- Front tier of a contactor: carries four auxiliary contacts and guides the piece that works them. Datum: middle of the mounting face, z outward.
- Below: housing front at z 61, its wall 1.5 thick, with windows at x ±19.3 to 21.3, y ±6.3 to 11.2. Its bosses, up to z 65, take the screws' ends in 3.7 holes and so hold the contacts against the wires' pull. Its combs, at y ±9.4 to 11.4, hold the feet of partitions at x 0 and ±10.5 against the screws' torque.
- Contacts: 1 thick, 8.9 wide (9.3 over barbs), arms 4.6 wide, at x ±5.25; tops at z 67.2, screws at y ±19.2, shoulders at y ±7. Pushed in from the ends. Each has a tip 3 across and 0.5 high at y ±6.5, on top at x -5.25 and underneath at x 5.25, and under its screw a threaded collar 4.5 across and 1.1 high.
- Coil strips at x 15.75, also with tops at z 67.2, need holding down.
- Moving piece: 18 x 6, strokes 5 along z. It carries two bridges at x ±5.25, 4.6 wide and 17 long; the upper one's top is at z 72.5 at rest.
- End caps snap in under the front wall at x ±14.
- A cover slides on along y. Its inward lips start at x ±11 and are 1.3 high above z 77; its two ribs, at y -1.9 to -0.9, must click in place and release by hand.
- Screws are tightened with 0.8 Nm; wires pull 60 N.

Glass-filled PA6 V0 suits a part that grips live contacts and takes screw torque. It is a box of 44 x 26 mm, 16 mm high, with 1.2 mm sides and a 1.5 mm front. Slides from the ends form the contact slots.

Each slot is 0.95 mm high for a 1 mm plate, so the contact is pressed tight, and its barbs cut 0.2 mm into both sides. Two posts stop its shoulders at y 7. Partitions 1.5 mm thick part the ways. Beside them the end walls reach down to z 67.2 and hold the coil strips.

A collar and two ribs guide the moving piece with at most 0.35 mm of play a side. Four hooks catch 0.5 mm under the wall below.

For the cover there are four overhanging tenons and two spring tongues, 8.3 x 3 x 1 mm. Their 0.4 mm beads slope about 30° both ways, so the cover clicks on and comes off by hand.

CAD program (CadQuery, mm):

```python
"""Aux housing."""

import cadquery as cq

WALL = 1.5
THIN = 1.2
DRAFT = 0.5
PLAY, FIT, BARB = 0.25, 0.1, 0.5
SLACK = 0.2  # under a catch, so that it closes within the tolerances
RIDGE = 0.2  # what the draft adds where two slides meet
HEIGHT = 70.5
BODY_Z = 61
TIER_Z = 77
SNAP_Y = (6.5, 11)
GAP = 3.5
PINCH = 0.05
ROOF_Z = BODY_Z - WALL
SLOT_W = 1.4
LEAD_IN = 0.3
HOOK_SPAN = (19.4, 20.6)
TIER_X = 22
TIER_Y = 13
CAP_Y = (23.2, 25.4)
AUX_PITCH, AUX_Y, AUX_Z = 10.5, 19.2, 67.2
NO_X, NC_X = [AUX_PITCH * k for k in (-0.5, 0.5)]
AUX_T = 1
AUX_WING = 8.9
AUX_STOP = 7
AUX_BRIDGE_T = 0.8
PARTITIONS = (-AUX_PITCH, 0, AUX_PITCH)
POST_W = 1.6
GRIP_Y = 14.8
WEB_T = 0.9
CHEEK_X = 18.3
AUX_TIP_D = 3
AUX_TIP_H = 0.5
NO_Z = AUX_Z + 2 * AUX_TIP_H + GAP
SEAM_LIP = ((19.7, 20.8), (TIER_Y - 1, 15.6), (BODY_Z, 74))
CLIP_X = 14
CLIP_W = 3.4
CLIP_T = 1.1
CAP_CLIP = 5.5
WEB_Z = (64, 75)
SIDE_SLOT, SIDE_SLOT_Z, PRISE_Z = 8.8, (70.5, 74.3, 76), 66
BAR = 6
PUSH_X = 9
TENON_X, TENON_Y, TENON_Z = (9.6, 10.9, 12.1), (7, 12), 78.4
DETENT_X, DETENT_W, DETENT_T, BEAD_W, BEAD_H = (11.3, 19.6), 3, 1, 1.8, 0.4
FRONT = (0, 0, 1)
BACK = (0, 0, -1)
UP = (0, 1, 0)
SIDES, ENDS, CORNERS = ["YZ"], ["XZ"], ["YZ", "XZ"]


def span(size, middle=0):
    return size if isinstance(size, tuple) else (middle - size / 2, middle + size / 2)


def mirrored(solid, mirrors):
    for about in mirrors:
        solid = solid.mirror(about, union=True)
    return solid


def pad(x, y, z, way=None, mirrors=()):
    """A rectangular boss that narrows along `way`, or has no draft without one."""
    low, high = (cq.Vector(*corner) for corner in zip(span(x), span(y), span(z)))
    size, along = high - low, cq.Vector(*(way or FRONT))
    depth = abs(size.dot(along))
    plane = cq.Plane(origin=(low + high - along * depth) * 0.5, xDir=cq.Vector(1, 0, 0), normal=along)
    boss = (
        cq.Workplane(plane)
        .rect(size.x, abs(size.dot(plane.yDir)))
        .extrude(depth, taper=DRAFT if way else 0)
    )
    return mirrored(boss, mirrors)


def rib(axis, reach, points, mirrors=()):
    """A section of (y, z) or (x, z) points, run along the axis X or Y."""
    start, stop = reach
    plane, offset = {"X": ("YZ", start), "Y": ("XZ", -stop)}[axis]
    section = cq.Workplane(plane).workplane(offset=offset).polyline(points).close()
    return mirrored(section.extrude(stop - start), mirrors)


ceiling, seat, inside = TIER_Z - WALL, AUX_Z - AUX_T, TIER_X - THIN
housing = pad(2 * TIER_X, 2 * TIER_Y, (BODY_Z, TIER_Z), FRONT)
housing = housing.cut(pad(2 * inside, 2 * (TIER_Y - THIN), (BODY_Z, ceiling), FRONT))

# the end walls stop the wires, and come down on the coil strips to hold them
way = AUX_PITCH + 0.3
for x, z in (((-inside, -way), ceiling), ((way, inside), AUX_Z), ((CHEEK_X - RIDGE, inside), ceiling)):
    housing = housing.cut(pad(x, HEIGHT, (BODY_Z, z), FRONT))
housing = housing.union(
    pad((AUX_PITCH, CHEEK_X - RIDGE), (TIER_Y - 1, GRIP_Y), (AUX_Z, AUX_Z + 2), None, ENDS)
).cut(pad(span(CLIP_W + 2 * PLAY, CLIP_X), HEIGHT, (ceiling - CLIP_T - BARB - SLACK, ceiling)))

# partitions
for x in PARTITIONS:
    housing = housing.union(
        pad(span(WALL, x), 2 * (TIER_Y - RIDGE), (BODY_Z, ceiling), BACK)
    ).union(
        pad(span(THIN, x), (TIER_Y - 1, CAP_Y[0] - PLAY), (BODY_Z + FIT, WEB_Z[1] + RIDGE), UP, ENDS)
    )
for x in (0, AUX_PITCH):
    housing = housing.union(pad(span(WEB_T, x), (CAP_Y[0] - PLAY, CAP_Y[1] - RIDGE), WEB_Z, UP, ENDS))

# each fixed contact lies on a shelf and is driven through a slot of the end wall up to two posts
for x in (NO_X, NC_X):
    for s in (1, -1):
        post_x = span(POST_W, x + s * (AUX_PITCH - POST_W) / 2)
        housing = housing.union(pad(post_x, (AUX_STOP - 2.5, AUX_STOP), (BODY_Z, ceiling), BACK, ENDS))
    housing = (
        housing
        .union(pad(span(AUX_PITCH, x), (TIER_Y - 1, CAP_Y[0] - 1), (seat - THIN, seat), None, ENDS))
        .union(pad(span(AUX_PITCH, x), (TIER_Y - 1, GRIP_Y), (seat, AUX_Z + 2), None, ENDS))
        .cut(pad(span(4.8, x), (AUX_Y - 2.4, CAP_Y[0]), (seat - THIN, seat), None, ENDS))
        .cut(pad(span(AUX_WING, x), (TIER_Y - 2, GRIP_Y), (seat, AUX_Z - PINCH), None, ENDS))
    )
tip = AUX_TIP_D + 2 * FIT
housing = (
    housing
    .cut(pad(span(tip, NO_X), (TIER_Y - 2, GRIP_Y), (seat, AUX_Z + AUX_TIP_H + FIT), None, ENDS))
    .cut(pad(span(tip, NC_X), (TIER_Y - 2, AUX_Y), (seat - THIN, seat), None, ENDS))
)

# a collar and two ribs guide the push-piece through all its stroke
housing = (
    housing
    .union(pad(2 * AUX_PITCH, BAR + 3.4, (NO_Z + AUX_BRIDGE_T + 0.4, ceiling), BACK))
    .union(pad((PUSH_X, AUX_PITCH), BAR / 2, (BODY_Z, ceiling), BACK, SIDES))
    .cut(pad(2 * (PUSH_X + PLAY + FIT), BAR + 2 * (PLAY + FIT), (BODY_Z, TIER_Z), FRONT))
)

# two spring tongues click behind the cover's ribs; their beads are ramped 30 degrees both ways
root, end = DETENT_X
bead = [(-BEAD_W / 2, TIER_Z), (BEAD_W / 2, TIER_Z), (0.2, TIER_Z + BEAD_H), (-0.2, TIER_Z + BEAD_H)]
housing = (
    housing
    .cut(pad((root, end + 1), DETENT_W + 2, (ceiling, TIER_Z), None, SIDES))
    .union(pad(DETENT_X, DETENT_W, (TIER_Z - DETENT_T, TIER_Z), None, SIDES))
    .union(rib("X", (end - 1, end), bead, SIDES))
)

# hooks for the power housing and windows for the caps' clips
(inner, outer), catch = HOOK_SPAN, ROOF_Z - SLACK
hook = [
    (outer, catch - 2),
    (outer, BODY_Z),
    (inner, BODY_Z),
    (inner, catch),
    (inner - BARB - FIT, catch),
    (inner - BARB - FIT, catch - 0.5),
    (inner + 0.3, catch - 2),
]
window_y = (TIER_Y - CAP_CLIP - 2, TIER_Y - CAP_CLIP + FIT)
housing = (
    housing
    .union(pad((inner - FIT, inside + PLAY), (SNAP_Y[0] - FIT, TIER_Y - RIDGE), (BODY_Z, ceiling), BACK, CORNERS))
    .union(rib("Y", SNAP_Y, hook, CORNERS))
    .cut(pad(span(CLIP_W + 2 * PLAY, CLIP_X), window_y, (ceiling, TIER_Z), None, CORNERS))
)

# lips that cover the caps' seams beside the coil terminals
housing = housing.union(pad(*SEAM_LIP, UP, ENDS))

# tenons for the cover, or for an add-on block in its place
post, groove, lip = TENON_X
tenon = [
    (post, TIER_Z),
    (groove, TIER_Z),
    (groove, TENON_Z),
    (lip, TENON_Z),
    (lip, TENON_Z + THIN),
    (post, TENON_Z + THIN),
]
housing = housing.union(rib("Y", TENON_Y, tenon, CORNERS))

# side slots and prising notches
housing = (
    housing
    .cut(pad((inside - 1, TIER_X), SIDE_SLOT, SIDE_SLOT_Z[:2], None, SIDES))
    .cut(pad((TIER_X - LEAD_IN, TIER_X), SIDE_SLOT, SIDE_SLOT_Z[1:], None, SIDES))
    .cut(pad((inside, TIER_X), (TIER_Y - 1, TIER_Y), span(SLOT_W, PRISE_Z), None, CORNERS))
)

result = housing
```
